A glass-backed table top is to be held at four points, 14 mm above steel seats 28 mm in diameter, by a part that can be fixed to the glass without drilling it. An M8 screw comes up through the centre of each seat and reaches 9 mm above it. When someone leans on an overhanging corner, one support is pressed with up to 1,350 N and another is pulled upward with about 280 N. The part can be seen between top and frame, in a home where drinks are spilt. Yearly need: 2,400.

Glass that cannot be drilled has to be bonded, so the part is a post with a wide disc on top. The disc is 50 mm across and 5 mm thick. Less its 0.5 mm chamfer and the bore, it gives about 1,835 mm² of bond, so 280 N pulls on the adhesive with only 0.15 MPa. The post below is 25 mm in diameter and sits wholly on the 28 mm seat.

It is turned in one piece from stainless 303, which cuts and taps cleanly and needs no coating. The M8 thread runs right through, so there is no blind hole to clear. The screw engages 9 mm, more than its diameter, and stops 5 mm short of the glass. Chamfers of 0.5 mm take the sharp edge off the disc and the foot.

The part in OpenSCAD (millimetres):

```openscad
// Stand-off.

$fn = 96;

HEIGHT = 762;
FACING = 3;
GLASS = 8;
UNDER = HEIGHT - FACING - GLASS;
TUBE = 20;
FRAME_Z = 655;
RAIL_H = 60;
CROSS_Z = FRAME_Z + RAIL_H;
POST_D = 25;
DISC_D = 50;
DISC_T = 5;
SLEEVE_L = 24;
SLEEVE_Z = CROSS_Z + (TUBE - SLEEVE_L) / 2;
POST_H = UNDER - SLEEVE_Z - SLEEVE_L;
CHAMFER = 0.5;
HOLE_D = 8;  // M8

eps = 0.01;

// Post and disc, turned from one profile
module body() {
    rotate_extrude()
        polygon([
            [0, 0],
            [POST_D / 2 - CHAMFER, 0],
            [POST_D / 2, CHAMFER],
            [POST_D / 2, POST_H - DISC_T],
            [DISC_D / 2 - CHAMFER, POST_H - DISC_T],
            [DISC_D / 2, POST_H - DISC_T + CHAMFER],
            [DISC_D / 2, POST_H - CHAMFER],
            [DISC_D / 2 - CHAMFER, POST_H],
            [0, POST_H]
        ]);
}

difference() {
    body();
    translate([0, 0, -eps])
        cylinder(d = HOLE_D, h = POST_H + 2 * eps);
}
```
